- Job: the outer cover on the left of a robotic mower's deck. It also carries the fender over the rear wheel.
- Datum: the ground under the middle of the rear axle. x is to the left, y to the rear, z up, in mm.
- Below: a flat lid at z 143.5. Screws of 3.5 mm come up through it at (132.5, -200) and (141, -112), from raised seats at z 165.5, and at (144, 24) from the lid itself.
- Inboard: a spine with its flank at x 58 and its top at z 204, from y -282 to -30. Behind it stands a tower, out to x 86. In the corner between them is the rain sensor's pedestal, out to x 78 from y -29.5 to -16.5, with its top at z 214.
- Outboard: the hood's edge runs through (114, -284), (143, -250) and (145, -150). The wheel's inner face is at x 160.
- Fender: three 3.5 mm screws from below, at (141, -75, 204), (144.5, -58, 204) and (125, -70, 194).
- Load: someone lifts one side by the fender, 58 N upward at x 190.
- Sun, rain, hosing. 20,000 a year.

The part is a weathered shell with six screw points at four heights, so I injection mould it in ASA, which stands sunlight. It is open below, with 3.5 mm walls and 0.7° of draft on the sides.

The roof falls outward at 36° and rearward at 18°, so water runs off. Only its crown, about 31 × 99 mm, is level; it has no rim, so no more than a film stays there. Toward the spine and the tower the shell is trimmed to a 0.6 mm gap. In front, its inner wall laps over the spine's edge.

Three solid bosses with 2.8 mm pilot holes reach down to the lid's seats. For the fender, three hollow posts rise out of the roof, and their screws go up inside them, out of sight. Lifting at x 190 tips the fender about its inner screw: 58 × 65 / 18 = 210 N, or 105 N on each of the outer two. Under a 6.7 mm screw head that is about 5 MPa on the post's 3.5 mm end wall.

CAD program (CadQuery, mm):

```python
"""Left shoulder."""

import math
import cadquery as cq

WALL = 3.5
DRAFT = 1
RIM_Z = 140
LID_Z = RIM_Z + WALL
DECK_Z = 204
SPINE = [(58, -282, 4), (58, -30, 4)]
TOWER = [(86, -80, 4), (86, 34, 30), (80, 56, 30), (80, 126, 4)]
CAP_Y = 41
CAP_R = 74
CAP_Z = 215
TOWER_R, TOWER_EAVE_Z = 100, 200
RAIN = (65, -23, 26, 13)
RAIN_Z = 214
SHOULDER = [(54, -283, 2), (113.5, -283, 13), (142, -249.5, 6), (144, -140, 10), (153, -122, 10), (153, 46, 10), (54, 46, 2)]
SHOULDER_Z = 218
SHOULDER_ACROSS = [(40, 120, 0), (170, 120, 0), (170, 162, 0), (94, SHOULDER_Z, 25), (40, SHOULDER_Z, 0)]  # x, z
SHOULDER_ALONG = [(-300, 120, 0), (100, 120, 0), (100, 135, 0), (-161, SHOULDER_Z + 0.5, 30), (-258, SHOULDER_Z + 0.5, 3), (-300, 194, 0)]  # y, z
SHOULDER_SEAT_Z = LID_Z + 22
SHOULDER_SCREWS = [(132.5, -200, SHOULDER_SEAT_Z, 184.5), (141, -112, SHOULDER_SEAT_Z, 179), (144, 24, LID_Z, 155)]  # x, y, seat, top of the hole
FENDER_SCREWS = [(141, -75, 204, 220), (144.5, -58, 204, 229.5), (125, -70, 194, 207)]  # x, y, seat, top of the hole
ST35 = (2.8, 3.9, 7.4)


def lean(length, degrees=DRAFT):
    return abs(length) * math.tan(math.radians(degrees))


def both(half):
    """The whole outline of a symmetric half."""
    return half + [(-x, y, r) for x, y, r in reversed(half) if x]


def oblong(x, y, length, width, r):
    return [(x + i * length / 2, y + j * width / 2, r) for i, j in ((-1, -1), (1, -1), (1, 1), (-1, 1))]


def inset(corners, by):
    """An anticlockwise outline moved inward."""
    n = len(corners)
    ways = [cq.Vector(corners[(k + 1) % n][0] - p[0], corners[(k + 1) % n][1] - p[1], 0).normalized() for k, p in enumerate(corners)]
    moved = []
    for k, (x, y, r) in enumerate(corners):
        a, b = ways[k - 1], ways[k]
        turn = a.cross(b).z
        shift = (b - a) * (by / turn)
        if r:
            r = max(r - math.copysign(1, turn) * by, 0.5)
        moved.append((x + shift.x, y + shift.y, r))
    return moved


def outline(corners, z=0):
    """A closed wire of lines and corner arcs."""
    points, bends = [cq.Vector(x, y, z) for x, y, _ in corners], []
    for k, p in enumerate(points):
        a, b, r = (points[k - 1] - p).normalized(), (points[(k + 1) % len(points)] - p).normalized(), corners[k][2]
        half = a.getAngle(b) / 2
        bends.append((p + a * (r / math.tan(half)), p + (a + b).normalized() * (r / math.sin(half) - r), p + b * (r / math.tan(half))) if r else (p,))
    edges = []
    for k, bend in enumerate(bends):
        if len(bend) == 3:
            edges.append(cq.Edge.makeThreePointArc(*bend))
        edges.append(cq.Edge.makeLine(bend[-1], bends[(k + 1) % len(bends)][0]))
    return cq.Wire.assembleEdges(edges)


def prism(corners, z0, z1, draft):
    """The outline holds at z0 and leans in toward z1."""
    end = inset(corners, math.copysign(lean(z1 - z0, abs(draft)), draft))
    return cq.Workplane(obj=cq.Solid.makeLoft([outline(corners, z0), outline(end, z1)], True))


def across(corners, x0, x1):
    """A side profile (y, z) drawn out along x."""
    profile = cq.Sketch().face(outline(corners))
    return cq.Workplane("YZ", origin=(x0, 0, 0)).placeSketch(profile).extrude(x1 - x0)


def along(corners, y0, y1):
    """A front profile (x, z) drawn out along y."""
    profile = cq.Sketch().face(outline(corners))
    return cq.Workplane("XZ", origin=(0, y0, 0)).placeSketch(profile).extrude(y0 - y1)


def rod(x, y, z0, z1, d):
    return cq.Workplane("XY", origin=(x, y, z0)).circle(d / 2).extrude(z1 - z0)


def post(x, y, root, tip, d, draft=DRAFT):
    """A drafted boss or core pin, d across at its tip."""
    cone = cq.Solid.makeCone(d / 2 + lean(tip - root, draft), d / 2, abs(tip - root), cq.Vector(x, y, root), cq.Vector(0, 0, tip - root))
    return cq.Workplane(obj=cone)


def pilot(x, y, mouth, floor, d):
    """A cored hole for a tapping screw, d across 5 mm in."""
    return post(x, y, mouth, floor, d - 2 * lean(abs(floor - mouth) - 5, 0.55), 0.55)


def tower_body(wall=0.0):
    """The spine, and the antenna tower with the rain sensor's pedestal. A negative wall gives their clearance."""
    foot = RIM_Z - 2 - wall
    section = [(0, foot), (TOWER_R + 2 - wall, foot), (TOWER_R - wall, TOWER_EAVE_Z - 0.55 * wall), (CAP_R + 2 - 0.3 * wall, CAP_Z - wall), (0, CAP_Z - wall)]
    tower = (
        cq.Workplane("XZ")
        .polyline(section)
        .close()
        .revolve(360, (0, 0, 0), (0, 1, 0))
        .translate((0, CAP_Y, 0))
        .intersect(prism(inset(both(TOWER), wall), foot - 1, CAP_Z + 5, 2))
    )
    spine = prism(inset(both(SPINE), wall), DECK_Z - wall, foot, -DRAFT)
    pedestal = prism(inset(oblong(*RAIN, 4), wall), RAIN_Z - wall, foot, -DRAFT)
    return tower.union(spine).union(pedestal)


def shoulder_body(wall=0.0):
    sides = prism(inset(SHOULDER, wall), LID_Z - abs(wall), SHOULDER_Z + 5, 0.7)
    return sides.intersect(along(inset(SHOULDER_ACROSS, wall), -310, 110)).intersect(across(inset(SHOULDER_ALONG, wall), 30, 180))


def make_left_shoulder():
    shoulder = shoulder_body()
    mid_wall = shoulder_body(WALL / 2)
    # hollow seats for the fender
    for x, y, seat, _ in FENDER_SCREWS:
        shoulder = shoulder.union(post(x, y, 165, seat, 13).cut(mid_wall))
    shoulder = shoulder.cut(shoulder_body(WALL)).cut(tower_body(-0.6))
    for x, y, seat, _ in FENDER_SCREWS:
        shoulder = shoulder.cut(post(x, y, 165, seat - WALL, 7.4)).cut(rod(x, y, seat - WALL, seat, ST35[1]))
    for x, y, seat, top in SHOULDER_SCREWS:
        shoulder = shoulder.union(post(x, y, 215, seat, ST35[2], 0.6).intersect(mid_wall))
        shoulder = shoulder.cut(pilot(x, y, seat, top, ST35[0]))
    return shoulder


result = make_left_shoulder()
```
